This part links two crossed drives in a humanoid's shoulder: the pitch drive turns it, and it holds the roll drive. Two per robot, 60 a year, the same for left and right.

Datum is the point where both axes cross.
- Pitch output: its face is 56 mm toward the trunk. 11.9 mm boss; three M4 threads and two 3 mm dowels on a 21 mm circle.
- Roll drive: 58 mm housing, front face 24 mm ahead of the pitch axis. 41.9 mm spigot, four M3 threads on 50 mm. Its output stands 8 mm proud of that face and carries the arm.
- Drum rim shell: three 2.9 mm tapping screws from the front, with heads 2.4 mm high, at 37 mm radius from the roll axis, one straight outward, two at 60 degrees either side of the trunk's direction.
- Sleeve toward the trunk: two M2.5 screws from the front, 53 mm inward, 9 mm above and below the axis.
- The arm, with its shell, turns from 32 mm ahead of the pitch axis forward, and from 23 mm behind it backward. Between the two it stays at least 46.5 mm from the roll axis, and swings from straight down outward, by up to 110 degrees.

Each drive peaks at 20 N m.

Two faces at right angles have to stay square, so I mill an angle from one block of 6061-T6 instead of joining two plates.

The front face is a 5 mm foot with a 42 mm bore for the spigot. The roll output stands 8 mm proud, so 3 mm remain before the arm, enough for the drive's button heads, 1.65 mm high, and for the rim's screw heads, which at 2.4 mm clear the arm by 0.6 mm. The foot narrows along tangents from a 30 mm radius to 34 mm at the wall. The wall is 6 mm thick and rounded about the pitch axis.

Pitch torque twists the foot at its narrow end: 20,000/(0.3 × 34 × 5²) = 78 MPa in shear, about half of what the alloy yields at.

Three 9 mm lugs reach out to the rim's screws, with 5 mm inside radii that a cutter can follow. The sleeve's two M2.5 threads enter the wall's end, in the middle of its 6 mm. The part is symmetric about its middle plane, so one form serves both shoulders.

The part in build123d (millimetres):

```python
"""Shoulder bracket.

The origin lies on the roll axis, in the foot's front face, 29 mm ahead of the point where both axes cross. X points to the trunk, Z backward.
"""

import math
from types import SimpleNamespace as Sizes
from build123d import *

CLOSE = 0.03  # a seat that centres, or a pin that slides in
LEAD_IN, PIN_LEAD_IN, CUTTER_R = 0.5, 0.3, 5
PITCH = {2: 0.4, 2.5: 0.45, 3: 0.5, 4: 0.7, 5: 0.8, 6: 1}
CLEAR = {2: 2.4, 2.5: 2.9, 3: 3.4, 4: 4.5, 5: 5.5, 6: 6.6}


def circle(d, count, start=0):
    """Points evenly spaced on a pitch circle."""
    return [(d / 2 * math.cos(a), d / 2 * math.sin(a)) for a in (math.radians(start + 360 * k / count) for k in range(count))]


TEETH = Sizes(sun=18, planet=45, ring=108)  # in both stages of a drive's reducer, case-hardened
LIP = 2
CAP_PROUD = 3
CARRIER_T = 2
STAGE_T = 1.2
GEAR_GAP = 0.2
GEAR_BACK = 1.5
CARRIER_LAND = 2
ROTOR_BEARING = Sizes(bore=10, od=15, width=4, split=12, collar=11.5, lip=13, boss=18, slide=0.01)  # 6700-2RS C3


def module_sizes(**given):
    m = Sizes(**given)
    m.head = m.race_bore + 4
    m.seat, m.throat, m.waist = m.stator + 1, m.stator + 0.5, m.stator + 3
    m.sun, m.planet, m.ring = (m.module * teeth for teeth in (TEETH.sun, TEETH.planet, TEETH.ring))
    m.z_race = -LIP - m.race_w
    m.z_split = m.z_race - m.nose
    m.z_collar = m.z_split - m.ear_t
    m.z_slow = m.z_race - CARRIER_T - GEAR_GAP
    m.z_stage = m.z_slow - m.faces[0] - GEAR_GAP
    m.z_fast = m.z_stage - STAGE_T - GEAR_GAP
    m.z_gear = m.z_fast - m.faces[1] - GEAR_GAP - GEAR_BACK
    m.z_stack = m.z_gear - 2 - m.winding
    m.z_rotor = m.z_stack + 1.1 + ROTOR_BEARING.width
    m.z_floor = m.z_stack - m.stack
    m.z_plate = m.z_floor - m.winding - 1
    m.z_target = m.z_plate - 2.9
    m.z_board = m.z_plate - 4
    m.z_cap = -m.length - CAP_PROUD
    m.z_tie = m.z_collar - m.collar + 0.5 + m.tie[1]
    m.land, m.z_land = m.race_bore - 4, m.z_race + CARRIER_LAND
    m.z_thread = m.z_race + m.hub[1] if len(m.carrier_screws) == 1 else m.z_land
    m.z_carrier_screw = m.z_thread + m.carrier_screw - 6
    m.rim = m.seat - 14
    m.cap_holes = circle(m.seat - 7, 3, 60)
    m.pins = circle(m.flange_pcd, 3)
    m.dowels, m.pin_hole = m.pins[1:], round(m.pin + CLOSE, 2)
    m.key = (math.hypot(*m.ties[0]) + 0.5, 0)
    return m


MEDIUM = module_sizes(name="Medium", d=58, rear_d=58, length=44, out=8, plate=5, spigot=42, race_bore=30, race_od=41, race_w=5, nose=2, ear_t=2, collar=6,
                      module=0.35, faces=(6, 2.5), case=43, hub=(8, 6), stator=45, stator_bore=32, stack=7, winding=2.5, magnet_bore=26, header=6.5, header_at=(17, 0), phase_pin=1.2,
                      front_screw=3, front_holes=circle(50, 4, 45), rear_holes=circle(52, 4, 45), tie=(2.5, 12), ties=circle(51, 3, 60), carrier_screw=10, carrier_screws=[(0, 0)],
                      flange_pcd=21, flange_screw=4, flange_holes=circle(21, 3, 60), pin=3, pin_play=CLOSE, boss=12,
                      flat_sockets=False, window=[(-4, 9), (13, 9)], chips=(-9, 10.5),
                      motor="frameless brushless motor 45 x 7 with three-pole header, 24 V, 0.25 N m at 2.5 A, peak 0.63 N m at 6.3 A",
                      driver="FOC servo driver, 45 round, 24 V 8 A, CAN in and out, inductive rotor encoder, magnetic output encoder, shorts the windings when off",
                      rated=10.5, peak=27, grams=Sizes(race=10, case=48, carrier=46, stage=14, sun=1.7, stator=53, ring=12, driver=11))
SHOULDER_BRACKET = Sizes(m=MEDIUM, foot="front", foot_t=5, foot_r=30, wall="flange", wall_t=6, wall_r=17, reach=50, rise=29)
CAP_LUGS = circle(74, 3, 60)[::2] + [(-37, 0)]
SHOULDER_COLLAR = Sizes(r=41, start=-27, end=-57, gap=1.5, opening=(-27, 28), screws=(-9, 9))
DOWN = (Align.CENTER, Align.CENTER, Align.MAX)


def facing(origin, normal, x_dir):
    return Plane(origin, x_dir=x_dir, z_dir=normal)


def top(z):
    return Plane.XY.offset(z)


def under(z):
    """Looks down; its points are those of the top view, mirrored in y."""
    return facing((0, 0, z), (0, 0, -1), (1, 0, 0))


def spots(plane, points):
    return [plane.location * Pos(*p) for p in points]


def keyhole(r, length, half, plane=Plane.XY):
    """A circle about the origin and the tangents from it to a square end at x = length."""
    a = math.atan2(half, length) + math.acos(r / math.hypot(length, half))
    touch = (r * math.cos(a), r * math.sin(a))
    with BuildSketch(plane) as sketch:
        with BuildLine():
            ThreePointArc(touch, (-r, 0), (touch[0], -touch[1]))
            Polyline((touch[0], -touch[1]), (length, -half), (length, half), touch)
        make_face()
    return sketch.sketch


def block(xs, ys, zs, mode=Mode.ADD):
    with Locations((sum(xs) / 2, sum(ys) / 2, sum(zs) / 2)):
        Box(*(abs(b - a) for a, b in (xs, ys, zs)), mode=mode)


def drill(places, d, depth):
    with Locations(*places):
        Cylinder(d / 2, depth, align=DOWN, mode=Mode.SUBTRACT)


def tap(places, size, depth):
    """Blind tapped holes: the core hole goes three pitches deeper."""
    drill(places, size, depth)
    drill(places, round(size - PITCH[size], 2), depth + 3 * PITCH[size])


def seat(place, d, depth):
    """A bore with a lead-in."""
    drill([place], d, depth)
    with Locations(place):
        Cone(d / 2, d / 2 + LEAD_IN, LEAD_IN, align=DOWN, mode=Mode.SUBTRACT)


def dowel_holes(places, d, depth):
    drill(places, d, depth)
    with Locations(*places):
        Cone(d / 2, d / 2 + PIN_LEAD_IN, PIN_LEAD_IN, align=DOWN, mode=Mode.SUBTRACT)


def mount(m, kind, plane, depth):
    """The holes of a face that meets a module. The plane lies on the module's side, its x toward the bracket's corner or away from it."""
    if kind == "flange":
        seat(plane.location, m.boss, depth)
        drill(spots(plane, m.flange_holes), CLEAR[m.flange_screw], depth)
        dowel_holes(spots(plane, m.dowels), m.pin_hole, depth)
    elif kind == "front":
        seat(plane.location, m.spigot, depth)
        drill(spots(plane, m.front_holes), CLEAR[m.front_screw], depth)
    else:
        seat(plane.location, m.seat, depth)
        drill(spots(plane, m.rear_holes), CLEAR[3], depth)


def foot_face(b):
    return top(b.foot_t)


def wall_face(b):
    """The side of the wall that the module lies on: outside, but for a housing held by its front."""
    inside = b.wall == "front"
    return facing((b.reach + b.wall_t * (not inside), 0, b.rise), (-1 if inside else 1, 0, 0), (0, 0, 1))


def blended(*sketches):
    """One outline, with inside corners that a cutter can follow."""
    with BuildSketch() as outline:
        add(sketches)
        if len(sketches) > 1:
            offset(amount=CUTTER_R)
            offset(amount=-CUTTER_R)
    return outline.sketch


def angle(b, *lugs):
    root = min(b.foot_r, b.wall_r)
    extrude(blended(keyhole(b.foot_r, b.reach, root), *lugs), b.foot_t)
    block((b.reach, b.reach + b.wall_t), (-root, root), (0, b.foot_t))
    extrude(keyhole(b.wall_r, b.rise - b.foot_t, root, facing((b.reach, 0, b.rise), (1, 0, 0), (0, 0, -1))), b.wall_t)
    mount(b.m, b.foot, foot_face(b), b.foot_t)
    mount(b.m, b.wall, wall_face(b), b.wall_t)


def collar_screws():
    b = SHOULDER_BRACKET
    return spots(under(0), [(b.reach + b.wall_t / 2, y) for y in SHOULDER_COLLAR.screws])


b = SHOULDER_BRACKET
with BuildSketch() as lugs:
    for x, y in CAP_LUGS:
        SlotCenterPoint((x * 0.8, y * 0.8), (x, y), 9)
with BuildPart() as part:
    angle(b, lugs.sketch)
    drill(spots(foot_face(b), CAP_LUGS), CLEAR[3], b.foot_t)
    tap(collar_screws(), 2.5, 6)

result = part.part
```
